Two 1.2 W, 6 V instrument bulbs are to be dimmed to a third of their light or less by a resistance wound on an open ceramic ring, 150,000 a year. The ring has a round section of 2.6 mm on a mean radius of 7.3 mm, stands in a channel 3.4 mm wide, and offers 279 degrees for winding. A sprung contact slides on top at the mean radius with 0.9 N, from full light at the start to a bare ring at the end of its 280 degrees, and a 3 mm wide brass tag under the first 22 degrees brings in the current.

The bulbs together are 15 Ω. With 9 Ω in series they keep 15/24 = 63% of their voltage, which leaves about a fifth of their light.

Stainless 304 wire has a high resistance and is cheap. At 0.2 mm diameter, one turn round the ring is 8.8 mm long. Fifty turns cover 275 degrees; the first four are soldered to the tag, which leaves 46 turns, 405 mm and about 9.3 Ω. Finer wire would need fewer turns and dim in coarser steps.

The turns are 5.5 degrees apart. On the inside of the ring, where they are closest, the pitch is 0.57 mm and the gap 0.37 mm, so neighbours do not touch. Over the wire the section is 3 mm, which fits the channel with 0.2 mm on each side.

The wire is wound tight and bedded in ceramic cement, with the tops left bare for the sliding contact. The winding stops before the contact's travel does, so the bulbs go out.

CAD program (CadQuery, mm):

```python
"""Dimmer coil. Wound tight on the former and cemented to it, with the tops of the turns left bare for the wiper."""

import math

import cadquery as cq

WELL_FLOOR = -21
COIL_R, FORMER_D, WIRE, TURNS = 7.3, 2.6, 0.2, 50  # 9 ohms in stainless steel
TURN_R, COIL_H = (FORMER_D + WIRE) / 2, FORMER_D + 2 * WIRE
COIL_START, COIL_ARC = -12, 275  # degrees from the middle of the brass tag, where the wiper starts: the first four turns lie on the tag
COIL_Z = WELL_FLOOR + COIL_H / 2


def coil_path():
    """The wire's centre line, in half turns over and under the former."""
    step = COIL_ARC / TURNS / 2
    ends = []
    for k in range(2 * TURNS + 1):
        r = COIL_R - TURN_R * (-1) ** k
        angle = math.radians(COIL_START + k * step)
        ends.append(cq.Vector(r * math.cos(angle), r * math.sin(angle), COIL_Z))
    arcs = []
    for k, (a, b) in enumerate(zip(ends, ends[1:])):
        top = (a + b) * 0.5 + cq.Vector(0, 0, (b - a).Length / 2 * (-1) ** k)
        arcs.append(cq.Edge.makeThreePointArc(a, top, b))
    return cq.Wire.assembleEdges(arcs)


path = coil_path()
coil = (
    cq.Workplane("XY", origin=path.startPoint().toTuple())
    .circle(WIRE / 2)
    .sweep(path, transition="transformed")
)

result = coil
```
